Top of the camera gimbal: this part holds the pan motor, shelters it from rain and hands its weight to a sprung plate.

Datum is the motor's fixed upper face on the pan axis, z up. The motor hangs below it, 28 across and 18 high, with the lower half of its outside turning. It has four M2 threads at 8 x 14 and a plug boss 9.6 across in the middle, which must stay reachable. The turning arm starts at z = -18. The sprung plate's top face is at z = -8.5; it has a 33.3 hole, four holes for M2 on a 39 circle at 45°, and a 2.4 hole at (0, -19.5) that lets a stop pin through. Another plate sits at z = 6, and nothing may touch it.

A steel pin of 2 must stand fast at (0, -19.5) and stop the arm. The motor's 0.08 N m puts 4 N on it. Hanging load 10 N. 500 a year.

All the main surfaces are round the pan axis, so this is a turned cup, open downward, in 6061.

The bore is 29.4, which leaves 0.7 round the spinning motor. The skirt is 33 outside and reaches down to z = -17.2, stopping 0.8 short of the arm, so little rain gets in. The lid is 2.5 thick. Its four countersunk holes keep the screws flush, and 3.5 mm remains to the plate above. A 10 mm hole passes the plug boss.

A flange 44 across and 3 thick rests on top of the sprung plate. The weight therefore sits on metal, and the four M2 threads only hold the parts together.

The stop pin is pressed into the same flange, in a hole reamed 0.01 under its size. Three millimetres of grip is ample for a side load of 4 N.

CAD program (CadQuery, mm):

```python
"""Pan housing."""

from math import sqrt
import cadquery as cq

BELLY = 207
PLATE_T = 1.52
BALL_Z = 121
BLOCK_H = 8.5
DAMPER_GAP = 14.5
UPPER_PLATE_Z = BELLY - BLOCK_H - PLATE_T
LOWER_PLATE_Z = UPPER_PLATE_Z - DAMPER_GAP - PLATE_T
DRUM_D = 33
DRUM_BORE = 29.4
DRUM_GAP = 0.8
FLANGE_D, FLANGE_T, FLANGE_PCD = 44, 3, 39
PAN_MOTOR_H = 18
AXIS_SCREWS = (8, 14)
PAN_FACE = 52
DOWEL_D = 2
DOWEL_PRESS = 0.01
PAN_TOP, PAN_SKIRT = BALL_Z + PAN_FACE + PAN_MOTOR_H, BALL_Z + PAN_FACE + DRUM_GAP
M2_CLEAR = 2.4
M2_SINK = 4.5


def corners(across, along, x=0, y=0):
    return [(x + i * across / 2, y + j * along / 2) for i in (-1, 1) for j in (-1, 1)]


AXIS_HOLES = corners(*AXIS_SCREWS)
FLANGE_HOLES, PAN_PIN = corners(FLANGE_PCD / sqrt(2), FLANGE_PCD / sqrt(2)), (0, -FLANGE_PCD / 2)
DOWEL_TIGHT = DOWEL_D - DOWEL_PRESS

PAN_LID, PAN_HOLE_D = 2.5, 10
FLANGE_Z, SKIRT_Z = LOWER_PLATE_Z + PLATE_T - PAN_TOP, PAN_SKIRT - PAN_TOP       # from the face that the motor is screwed to

r, bore, flange = DRUM_D / 2, DRUM_BORE / 2, FLANGE_D / 2
lid_top = cq.Workplane("XY", origin=(0, 0, PAN_LID))
flange_top = cq.Workplane("XY", origin=(0, 0, FLANGE_Z + FLANGE_T))

housing = (
    cq.Workplane("XZ")
    .polyline([(PAN_HOLE_D / 2, 0), (bore, 0), (bore, SKIRT_Z + 0.4), (bore + 0.4, SKIRT_Z), (r - 0.5, SKIRT_Z), (r, SKIRT_Z + 0.5), (r, FLANGE_Z),
               (flange, FLANGE_Z), (flange, FLANGE_Z + FLANGE_T), (r, FLANGE_Z + FLANGE_T), (r, PAN_LID - 1), (r - 1, PAN_LID), (PAN_HOLE_D / 2, PAN_LID)])
    .close()
    .revolve(360, (0, 0, 0), (0, 1, 0))
    .copyWorkplane(lid_top)
    .pushPoints(AXIS_HOLES)
    .cskHole(M2_CLEAR, M2_SINK, 90, depth=PAN_LID)
    .copyWorkplane(flange_top)
    .pushPoints(FLANGE_HOLES)
    .hole(2, FLANGE_T)      # tapped M2
    .copyWorkplane(flange_top)
    .pushPoints([PAN_PIN])
    .hole(DOWEL_TIGHT, FLANGE_T)      # the pin that stops the pan arm
)

result = housing
```
